Four of these side by side form the sloped nose of a building-block tank.

Positions are in mm from the knee, x aft and y up; all axles and pins run across the beam.
- Cross axle at (0, −24), arms along x and y, to be gripped.
- Cross axle at (32, 24), arms along and across the line to the knee, to be gripped.
- Axles at (0, 0) and (12.8, 9.6), to pass without being gripped.
- A friction pin at (0, −8) for a 4.8 mm hole, with a 6 mm collar and end lips that need recesses 0.8 mm deep.
- Further 4.8 mm holes every 8 mm, for the child's own additions.
- Axles are 4.75 mm over the tips with 1.84 mm arms. A child pushes the beam onto both at once.
- Neighbours leave a lane 8 mm wide.
- Load: the tank stalled against a low step, 13 N, taken on one beam 16 mm below the knee.
- 200,000 a year.

The two gripped axles fix the shape: a leg of three 8 mm steps down and one of five steps up a 3-4-5 slope, so every hole lies on an 8 mm row. The beam is 7.4 mm wide and 7.8 mm thick, which leaves 0.1 mm to the lane on each side.

At a pin hole the section modulus is about 47 mm³. That load gives 13 x 16 / 47 = 4.4 MPa, so moulded ABS has plenty in hand.

Only the two end holes are cross-shaped. Each has a T-shaped slit toward the knee, which lets it spring, since two tight holes have to go on together. The seven holes between them are round, so the middle axles pass freely.

Solid plastic between the holes would sink as it cools. Pockets from both faces leave a 2.2 mm web there. The mould parts through the middle of the thickness, and the sides draft both ways from it.

The model, in FreeCAD:

```python
"""Bent beam. The knee is the origin; a cross hole ends each leg."""

import math
import FreeCAD as App
import Part
from FreeCAD import Vector

PITCH = 8
HALF = PITCH / 2
SEAM = 0.1  # each element stays this far inside its grid cell
THICK = PITCH - 2 * SEAM  # a beam, along its holes
WIDE = 7.4  # a beam, across its holes
HOLE = 4.8
MOUTH = 6.2  # recess at each end of a pin hole, for collars and lips
LAND = 3.1  # half of the bore between the two mouths
AXLE = 4.75
ARM, CROSS, CROSS_RIB = 1.88, HOLE, 0.4  # a cross hole's arms and tips run clear; a rib in each tip grips the axle
SOCKET_GRIP = 0.03  # the interference of those ribs where the seat is short or slit
STRAIGHT = 2.9  # length of a seat that grips without draft
SLIT_STEM, SLIT_AT, SLIT_BAR = 1.1, 3.4, (0.8, 3)  # the T-shaped slit that lets a cross hole spring
DRAFT, DEEP_DRAFT = 1, 0.7  # walls that look upright lean by so many degrees
NOSE_SLOPE = math.degrees(math.atan2(3, 4))
Z = Vector(0, 0, 1)


def polar(radius, degrees):
    return radius * math.cos(math.radians(degrees)), radius * math.sin(math.radians(degrees))


def lean(depth, degrees=DRAFT):
    """How far a drafted wall of that depth leans."""
    return depth * math.tan(math.radians(degrees))


def outline(pieces):
    """A wire of lines (two points) and arcs (three points)."""
    return Part.Wire([(Part.LineSegment if len(p) == 2 else Part.Arc)(*p).toShape() for p in pieces])


def rectangle(length, width, x=0, z=0):
    a, b = length / 2, width / 2
    corners = [Vector(x - a, -b, z), Vector(x + a, -b, z), Vector(x + a, b, z), Vector(x - a, b, z)]
    return Part.makePolygon(corners + corners[:1])


def on_circle(radius, y):
    return Vector(math.sqrt(radius**2 - y**2), y, 0)


def four_tips(tip):
    """A closed cross from the outline of its +x tip."""
    turns = [App.Rotation(Z, 90 * k) for k in range(4)]
    return outline([[turn.multVec(p) for p in piece] for turn in turns for piece in tip])


def cross(arm, tips):
    a, r = arm / 2, tips / 2
    return four_tips([
        (Vector(a, -a, 0), on_circle(r, -a)),
        (on_circle(r, -a), on_circle(r, 0), on_circle(r, a)),
        (on_circle(r, a), Vector(a, a, 0)),
    ])


def cross_seat():
    """It touches an axle only along the middle of each tip, so that a child can push it on and pull it off."""
    a, b, r = ARM / 2, CROSS_RIB / 2, CROSS / 2
    grip = (AXLE - SOCKET_GRIP) / 2
    middle = (a + b) / 2
    return four_tips([
        (Vector(a, -a, 0), on_circle(r, -a)),
        (on_circle(r, -a), on_circle(r, -middle), on_circle(r, -b)),
        (on_circle(r, -b), on_circle(grip, -b)),
        (on_circle(grip, -b), on_circle(grip, 0), on_circle(grip, b)),
        (on_circle(grip, b), on_circle(r, b)),
        (on_circle(r, b), on_circle(r, middle), on_circle(r, a)),
        (on_circle(r, a), Vector(a, a, 0)),
    ])


def pin_hole():
    """A pin hole along z with a mouth at each end."""
    bore = Part.makeCylinder(HOLE / 2, PITCH, Vector(0, 0, -HALF))
    mouth = Part.makeCone(MOUTH / 2, MOUTH / 2 + 0.05, HALF - LAND, Vector(0, 0, LAND))
    return bore.multiFuse([mouth, mouth.mirror(Vector(), Z)]).removeSplitter()


def cross_socket(depth):
    """A blind cross hole from z = 0 down: a drafted lead-in, then the seat."""
    lead = depth - STRAIGHT
    ease = 2 * lean(lead) + 0.06
    seat = Part.Face(cross_seat()).extrude(Vector(0, 0, -depth))
    top = cross(ARM + ease, CROSS + ease)
    bottom = cross(ARM + 0.06, CROSS + 0.06).translated(Vector(0, 0, -lead))
    return seat.fuse(Part.makeLoft([top, bottom], True, True)).removeSplitter()


def cross_hole():
    """A cross hole along z through one pitch."""
    socket = cross_socket(HALF)
    upper = socket.translated(Vector(0, 0, HALF))
    lower = socket.mirror(Vector(), Z).translated(Vector(0, 0, -HALF))
    return upper.fuse(lower).removeSplitter()


def slit_cross_hole():
    """The same, with a T-shaped slit toward +x."""
    spread = 2 * lean(HALF)
    slits = []
    for x, (length, width) in ((SLIT_AT / 2, (SLIT_AT, SLIT_STEM)), (SLIT_AT, SLIT_BAR)):
        slits.append(Part.makeLoft([
            rectangle(length + spread, width + spread, x, -HALF),
            rectangle(length, width, x),
            rectangle(length + spread, width + spread, x, HALF),
        ], True, True))
    return cross_hole().multiFuse(slits).removeSplitter()


def web_pockets():
    """The two pockets that core out a beam between neighbouring holes."""
    length, width, floor = PITCH - 2, WIDE - 2.3, THICK / 2 - 2.8
    spread = 2 * lean(3, 3)
    pocket = Part.makeLoft([
        rectangle(length, width, 0, floor),
        rectangle(length + spread, width + spread, 0, floor + 3),
    ], True, True)
    wall = Part.makeCone(HALF + 0.1, HALF - 0.3, PITCH, Vector(HALF, 0, 0))
    for angle in (0, 180):
        pocket = pocket.cut(wall.rotated(Vector(), Z, angle))
    return pocket.fuse(pocket.mirror(Vector(), Z))


def placed(shape, point, angle):
    return shape.transformed(App.Placement(Vector(*point), App.Rotation(Z, angle)).toMatrix())


def between(holes):
    """The place midway between each two holes of a row."""
    return [(((a[0] + b[0]) / 2, (a[1] + b[1]) / 2, 0), math.degrees(math.atan2(b[1] - a[1], b[0] - a[0]))) for a, b in zip(holes, holes[1:])]


leg = [(0, -PITCH * k, 0) for k in range(4)]
slope = [(*polar(PITCH * k, NOSE_SLOPE), 0) for k in range(6)]


def beam_outline(radius, z):
    """The outline of the beam at height z, that far from the line through its holes."""
    def around(hole, degrees):
        x, y = polar(radius, degrees)
        return Vector(hole[0] + x, hole[1] + y, z)

    knee, foot, nose = leg[0], leg[-1], slope[-1]
    left, right = NOSE_SLOPE + 90, NOSE_SLOPE - 90
    inner = Vector(radius, -radius * math.tan(math.radians(45 - NOSE_SLOPE / 2)), z)
    return outline([
        (inner, around(nose, right)),
        (around(nose, right), around(nose, NOSE_SLOPE), around(nose, left)),
        (around(nose, left), around(knee, left)),
        (around(knee, left), around(knee, (left + 180) / 2), around(knee, 180)),
        (around(knee, 180), around(foot, 180)),
        (around(foot, 180), around(foot, 270), around(foot, 0)),
        (around(foot, 0), inner),
    ])


rim = WIDE / 2 - lean(THICK / 2, DEEP_DRAFT)
part = Part.makeLoft([
    beam_outline(rim, -THICK / 2),
    beam_outline(WIDE / 2, 0),
    beam_outline(rim, THICK / 2),
], True, True)

pin = pin_hole()
part = part.cut([pin.translated(Vector(*p)) for p in leg[:-1] + slope[1:-1]])

end = slit_cross_hole()
part = part.cut([placed(end, leg[-1], 90), placed(end, slope[-1], NOSE_SLOPE + 180)])

pockets = web_pockets()
part = part.cut([placed(pockets, point, angle) for point, angle in between(leg[:-1]) + between(slope[:-1])])

result = part.removeSplitter()
Part.show(result)
```
